When a probe has sunk out of its tower, a small switch must notice. This bracket holds that switch on the front of the tower, a tube 58 mm across. A feeler pokes forward through the tube's wall. Measure from the tube's axis and the feeler's axis: the feeler has a 2.8 mm stem that needs guiding and a 5.2 mm collar, and a 4.6 mm spring sits on the collar from 25 to 32 mm out and pushes back on the bracket with 0.7 N. The switch is 19.8 mm high, 10.2 deep and 6.4 thick, with two M2 holes 9.5 mm apart, centred 46 mm out and 5.4 mm below the feeler, in line with it. It must be adjustable by 0.8 mm either way, toward the tube or away. A plate inside the tube guides the feeler's other end in a 4 mm bore, and has four M2.5 threads, 11.5 mm to either side, 9.1 mm above and 9.9 mm below the feeler. Two a year, outdoors on Mars at -100 C.

Feeler and switch must agree to a few tenths, so one piece holds both. It is milled from an aluminium block. A saddle 32 mm wide and 33 mm high is hollowed to the tube, and four screws draw it against the plate inside, with the tube's wall between.

A 3 mm bore through the saddle guides the feeler's stem. A 6 mm bore from behind stops 32 mm from the axis and seats the spring, with 2 mm left in front. The switch lies against a web 1.8 mm thick, set to one side so that a 6.4 mm case ends up centred on the feeler. Its screws pass through slots that give the 0.8 mm either way. Above the switch runs an arm of 10 x 10 mm, which ends 89.5 mm from the axis. Seen from the side, inner corners have a 3.2 mm radius; the others are sharp, as the cutter's end leaves them.

The part in FreeCAD (millimetres):

```python
"""Forward bracket. Its origin lies on the tower's axis, level with the saddle's underside, 16.9 below the feeler's axis; the front is +y.
The heights among the constants count from the ground."""

import math

import FreeCAD as App
import Part
from FreeCAD import Vector

CLEARANCE = {2: 2.2, 2.5: 2.7, 3: 3.4, 4: 4.5, 5: 5.5, 6: 6.6}  # ISO 273
SIDES = (1, -1)
TOWER_D = 58
TOWER_R = TOWER_D / 2
BRACKET_Z, BRACKET_TOP, BRACKET_TIP = 221, 254, 89.5
BRACKET_ARM, SADDLE_W, SADDLE_FACE, BRACKET_WEB_END = 10, 32, 34, 53
SADDLE_SCREWS = [(side * 11.5, z) for z in (228, 247) for side in SIDES]
SWITCH_T = 6.4
SWITCH_PITCH = 9.5
LEVER_HINGE = (-8.6, 7.6)
SWITCH_Y, SWITCH_Z, SWITCH_ADJUST = 46, 232.5, 0.8  # the switch is set in its slots with the probe in the tower
SWITCH_SCREWS = [SWITCH_Z + side * SWITCH_PITCH / 2 for side in SIDES]
FEELER_ARM, FEELER_TRAVEL = 14, 2
FEELER_Z = SWITCH_Z + LEVER_HINGE[0] + FEELER_ARM
FEELER_STEM_BORE = 3
FEELER_ROOM_D = 6
FEELER_COLLAR_T = 1.5
FEELER_STOP = 21.5  # y of the step in the plate inside the tube, which stops the collar
FEELER_SPRING_Y = FEELER_STOP + FEELER_TRAVEL + FEELER_COLLAR_T
FEELER_SPRING = (0.3, 4.6, 6, 11, 7)  # wire, outside, active coils, free and fitted length: 0.7 N
RIGHT = Vector(1, 0, 0)
FRONT = Vector(0, 1, 0)
REAR = Vector(0, -1, 0)


def arm(x, thickness, rear, front, radius=3.2):
    """A plate from x to the right: an upright from rear to front and an arm to the tip, with a rounded inner corner."""
    under = height - BRACKET_ARM
    start = Vector(x, front, under - radius)
    end = Vector(x, front + radius, under)
    offset = radius * math.sqrt(0.5)
    middle = Vector(x, front + radius - offset, under - radius + offset)
    straight = Part.makePolygon([
        end,
        Vector(x, BRACKET_TIP, under),
        Vector(x, BRACKET_TIP, height),
        Vector(x, rear, height),
        Vector(x, rear, 0),
        Vector(x, front, 0),
        start,
    ])
    corner = Part.Arc(start, middle, end).toShape()
    return Part.Face(Part.Wire([corner] + straight.Edges)).extrude(RIGHT * thickness)


def slot(x, y, z, travel, d, depth):
    """A slot along y, centred on y and z, that runs from x to the right."""
    r = d / 2
    y1, y2 = y - travel / 2, y + travel / 2
    a, b = Vector(x, y1, z - r), Vector(x, y2, z - r)
    c, e = Vector(x, y2, z + r), Vector(x, y1, z + r)
    wire = Part.Wire([
        Part.LineSegment(a, b).toShape(),
        Part.Arc(b, Vector(x, y2 + r, z), c).toShape(),
        Part.LineSegment(c, e).toShape(),
        Part.Arc(e, Vector(x, y1 - r, z), a).toShape(),
    ])
    return Part.Face(wire).extrude(RIGHT * depth)


def hole(d, depth, point, way):
    """A hole that runs from point along way."""
    return Part.makeCylinder(d / 2, depth, point, way)


height = BRACKET_TOP - BRACKET_Z

saddle = Part.makeBox(SADDLE_W, SADDLE_FACE, height, Vector(-SADDLE_W / 2, 0, 0))
saddle = saddle.cut(Part.makeCylinder(TOWER_R, height))

side = arm(-BRACKET_ARM / 2, BRACKET_ARM, SADDLE_FACE - 1, SADDLE_FACE)

web_t = (BRACKET_ARM - SWITCH_T) / 2
web = arm(-BRACKET_ARM / 2, web_t, SADDLE_FACE, BRACKET_WEB_END)
for z in SWITCH_SCREWS:
    web = web.cut(slot(-BRACKET_ARM / 2, SWITCH_Y, z - BRACKET_Z, 2 * SWITCH_ADJUST, CLEARANCE[2], web_t))

bracket = saddle.fuse(side).fuse(web).removeSplitter()

for x, z in SADDLE_SCREWS:
    bracket = bracket.cut(hole(CLEARANCE[2.5], SADDLE_FACE, Vector(x, SADDLE_FACE, z - BRACKET_Z), REAR))

feeler = Vector(0, 0, FEELER_Z - BRACKET_Z)
bracket = bracket.cut(hole(FEELER_STEM_BORE, SADDLE_FACE, feeler, FRONT))
bracket = bracket.cut(hole(FEELER_ROOM_D, FEELER_SPRING_Y + FEELER_SPRING[4], feeler, FRONT))

result = bracket
Part.show(result)
```
